A lining is needed between a heated vessel and its steel jacket, to keep the jacket near 65 °C while the heater runs at 215 °C. The jacket is 156 mm in inside radius. The heater's switch reaches out to 134.5 mm. Heights count from the jacket's underside: the floor's top is at 3 mm and may be wet with acid, and a flange's spigot ends at 272 mm. A port hole of 76.8 mm is centred at 64 mm. Fittings are welded to the wall 13° to one side of it, at 104 mm, and up to 24° to the other, at 95 mm; all must stay free. It goes in through a 278 mm bore. Sixty a year.

The lining must roll up to pass the bore and spring out against the wall, so a board or moulded shell is out. I use needled glass-fibre felt, which stands far more than 215 °C, faced to hold its fibres. It is glued to the wall with RTV silicone for 260 °C, since its spring alone may not keep it from slipping down to the floor.

At 15 mm thick it ends at 141 mm radius, 6.5 mm clear of the switch. It is 256 mm high: set 12 mm up, it stays 9 mm above a wet floor and can't wick acid, and ends 4 mm under the spigot. The strip covers 359°, so its ends stop about 2.5 mm apart and can't overlap.

One notch, 52° wide and 104 mm high from the lower edge, frees the port and both fittings. Turned 6° off the port it spans from 20° on one side to 32° on the other. Separate holes would leave weak strips of felt between them. The jacket will be warmer there.

The flat blank is cut from sheet with a knife; a laser would melt the glass and burn the facing.

The model, in CadQuery:

```python
"""Wall insulation. Lines the jacket, clear of the heaters and of a wet floor; notched for port, stud and tie bridge.

z = 0 is the lining's lower edge, 12 mm above the jacket's underside. The notch's middle is at -y;
in the jacket it sits 6° off the port, toward the fitting that reaches to 24°.
"""

import cadquery as cq

JACKET_D = 316
WALL = 2
JACKET_R = JACKET_D / 2
WRAP_T = 15
WRAP_H = 256
WRAP_ARC = 359
NOTCH_H = 104
NOTCH_ARC = 52


def band(radius, thickness, height, arc, middle):
    """A strip rolled about z: its inside radius, and the arc and its middle in degrees from +x."""
    return (
        cq.Workplane("XZ")
        .moveTo(radius, 0)
        .rect(thickness, height, centered=False)
        .revolve(arc, (0, 0, 0), (0, 1, 0))
        .rotate((0, 0, 0), (0, 0, 1), middle - arc / 2)
    )


inside = JACKET_R - WALL - WRAP_T
result = band(inside, WRAP_T, WRAP_H, WRAP_ARC, -90).cut(
    band(inside, WRAP_T, NOTCH_H, NOTCH_ARC, -90)
)
```
